Chips and coolant must stay out of a chuck's centre, yet a fitter's key has to get in. Depths in mm from the chuck's face.
- Recess in the body: 196 across, 8 deep; three M8 low-head screws (13 x 5) on radius 87, midway between jaws.
- Three jaws at 120°, 61.95 wide. Their raised part closes to radius 69.5, with an R4 root that ends at radius 65.5 and depth 8.5; from there inward the jaws run at depth 8.5, their tips closing to radius 27.
- Plunger: 54 socket, floor at depth 90.5 when forward. Its front moves from depth 8.5 to 43.5.
- A 19 hexagon key must reach through the centre. A bought M36 x 1.5 plug, head 42 x 5, thread 16 long, closes the way afterwards.
- No clamping load. 300 a year.

Since the cover only keeps dirt out, blackened C45 is enough. It is forged close to shape, because the long sleeve would waste much bar, and then turned; the thin sleeve is finished last.

The plate fills the 8 mm recess with 0.3 mm of play on the diameter. Three notches, 63 mm wide, start at radius 64.5 mm, so the jaws pass with 0.5 mm at the sides and 1 mm or more radially at their rounded roots.

The sleeve is 53 mm across and 89 mm long. It clears the jaw tips by 0.5 mm and the forward plunger's floor by 1.5 mm. With the plunger fully back, 45.5 mm of it is still inside, so no gap opens towards the jaw drive. Its 48 mm bore takes the plug's head, and the thread sits at the far end.

The screw heads are sunk 5.5 mm, which keeps them below the face and leaves 2.5 mm under them.

The part in OpenSCAD (millimetres):

```openscad
// Cover.

$fn = 192;

JAW_ANGLES = [0, 120, 240];
BETWEEN_JAWS = 60;
GAP = 0.5;  // between faces that must not bear
CLEAR_M8 = 9;
SINK_M8 = 15;
EDGE = 1;
GUIDE_W = 62;
COVER_D = 196;
KEYHOLE_D = 48;
KEYHOLE_DEPTH = 68;
COVER_T = 8;
COVER_PLAY = 0.3;
SLEEVE_D = 53;
NOTCH_R = 64.5;
NOTCH_W = GUIDE_W + 2 * GAP;
NOTCH_CORNER = 3.5;
COVER_SCREW_R = 87;
COVER_SINK = 5.5;
PLUG_M = 36;
PLUG_L = 16;
PLUG_T = 5;
PLUG_Z = -KEYHOLE_DEPTH - PLUG_T;
SLEEVE_L = PLUG_L - PLUG_Z;
eps = 0.01;

// Plate and sleeve with the stepped bore, chamfered at both ends
module body() {
    r = (COVER_D - COVER_PLAY) / 2;
    c = EDGE / 2;
    rotate_extrude()
        polygon([
            [PLUG_M / 2 + c, -SLEEVE_L],
            // stays in the plunger and keeps chips off the wedges
            [SLEEVE_D / 2 - c, -SLEEVE_L],
            [SLEEVE_D / 2, -SLEEVE_L + c],
            [SLEEVE_D / 2, -COVER_T],
            [r, -COVER_T],
            [r, -c],
            [r - c, 0],
            [KEYHOLE_D / 2 + c, 0],
            [KEYHOLE_D / 2, -c],
            [KEYHOLE_D / 2, PLUG_Z],
            [PLUG_M / 2, PLUG_Z],
            [PLUG_M / 2, -SLEEVE_L + c]
        ]);
}

module notch() {
    translate([NOTCH_R, -NOTCH_W / 2, -COVER_T - eps])
        linear_extrude(COVER_T + 2 * eps)
            offset(r = NOTCH_CORNER) offset(delta = -NOTCH_CORNER)
                square([COVER_D / 2, NOTCH_W]);
}

module screw_hole() {
    translate([0, 0, -COVER_T - eps])
        cylinder(h = COVER_T + 2 * eps, d = CLEAR_M8);
    translate([0, 0, -COVER_SINK])
        cylinder(h = COVER_SINK + eps, d = SINK_M8);
}

difference() {
    body();
    for (a = JAW_ANGLES) {
        rotate([0, 0, a]) notch();
        rotate([0, 0, a + BETWEEN_JAWS])
            translate([COVER_SCREW_R, 0, 0]) screw_hole();
    }
}
```
